A picker in a die bonder travels 380 mm at up to 200 mm/s and draws a plastic cable chain along. This part links the picker to the chain's moving end. Its datum is the midpoint between two M4 threads in the picker's upright plate.

- The threads are 20 mm apart, along the travel. The plate's face reaches 38 mm above them. An actuator's saddle begins 26 mm below them.
- The chain's end bracket is 28 mm wide across the travel. It bears from below on a level face 88 mm above the datum. Its M4 screw comes up 64 mm out from the plate's face and needs a thread.
- The chain weighs about 70 g and holds one motor cable and one 4 mm vacuum hose. Allow 5 N at its screw.
- We need 300 a year.

The load is a few newtons and the two faces stand at right angles, so a bent strip will do. It is DC01 steel, 2 mm thick and 36 mm wide, laser cut, bent once and powder coated.

The upright leg is 100 mm long. It ends 10 mm below its two 4.5 mm holes and so stays 16 mm clear of the saddle. The level leg reaches out 78 mm, which covers the chain's bracket to its far edge. Its underside is the 88 mm face.

The chain's screw goes into an M4 thread cut straight into the sheet. Two millimetres give nearly three turns, enough for this load, and no loose nut can fall into the loader.

The strip is weakest across the two screw holes, where 27 mm of width remain. There 5 N give 5 x 63 / (27 x 2² / 6) = 18 N/mm², far below what the steel takes.

The part in OpenSCAD (millimetres):

```openscad
// Chain arm.

$fn = 96;

eps = 0.01;

CLEARANCE = 4.5;  // M4
CHAIN = [28, 15];
CHAIN_SCREW = 4;
CHAIN_ARM = [90, 64];  // from the outer corner to the screws and to the middle of the chain
BRACKET_T = 2;

drop = CHAIN_ARM[0];
reach = CHAIN_ARM[1];
width = 36;
screws_apart = 20;

// A rectangle to the lower left of the origin, with its upper right corner rounded.
module corner(size, r) {
    hull() {
        translate([-r, -r]) circle(r);
        translate(-size) square([size[0], 1]);
        translate(-size) square([1, size[1]]);
    }
}

// The section of a sheet that is bent at an inside radius of r.
module folded(size, t, r) {
    difference() {
        corner(size, r + t);
        translate([-t, -t]) corner(size, r);
    }
}

// Draws a drag chain's moving end. The origin is the outer corner of the bend, in the plane of the plate's face and 90 above the datum between its threads; the chain lies toward -x.
module chain_arm() {
    difference() {
        rotate([90, 0, 0])
            linear_extrude(width, center = true)
                folded([reach + CHAIN[0] / 2, drop + 10], BRACKET_T, BRACKET_T);

        for (y = [-screws_apart / 2, screws_apart / 2])
            translate([-BRACKET_T - eps, y, -drop])
                rotate([0, 90, 0])
                    cylinder(d = CLEARANCE, h = BRACKET_T + 2 * eps);

        translate([-reach, 0, -BRACKET_T - eps])
            cylinder(d = CHAIN_SCREW, h = BRACKET_T + 2 * eps);
    }
}

chain_arm();
```
